- Lower stop for the handlebar stem of a child's balance bike, inside the foot of the steerer tube.
- Steerer: 25.4 mm steel tube, 22.4 mm inside, open at the bottom. This part is fixed in it for good, flush with its lower end, which is the datum.
- Stem: steel tube of 22.2 mm outside and 17.2 mm inside. At its lowest it must rest 2 mm above the datum.
- Load: 440 N down, if a child leans on the bar while its clamp is loose.
- Rain enters the steerer from above and must get out.
- Yearly need: 60,000.

A flat washer is enough, stamped from 2 mm DC01 strip, which is cheap and welds well. Its thickness sets the stem's lowest place directly.

The outside is 22.2 mm, so it drops into the 22.4 mm bore with 0.2 mm of play for welding. The load is small for it: 440 N over the rim's π x 22.2 x 2 = 139 mm² is about 3 MPa in shear.

The hole is 16 mm. That is smaller than the stem's 17.2 mm bore, so the stem's whole end face lands on steel. It is still wide enough to let water run straight out of the steerer. The 3.1 mm web between hole and rim is wider than the strip is thick, which suits piercing and blanking at one stroke.

The model, in OpenSCAD:

```openscad
// Foot ring. Welded into the steerer's foot, it is the stem's lower stop.

$fn = 96;

// steerer and seat tube, reamed to 22.4 after welding
socket_d = 25.4;
socket_wall = 1.5;
weld_play = 0.2;
ring_t = 2;
foot_hole = 16;

eps = 0.01;

d = socket_d - 2 * socket_wall - weld_play;

difference() {
    cylinder(d = d, h = ring_t);
    translate([0, 0, -eps])
        cylinder(d = foot_hole, h = ring_t + 2 * eps);
}
```
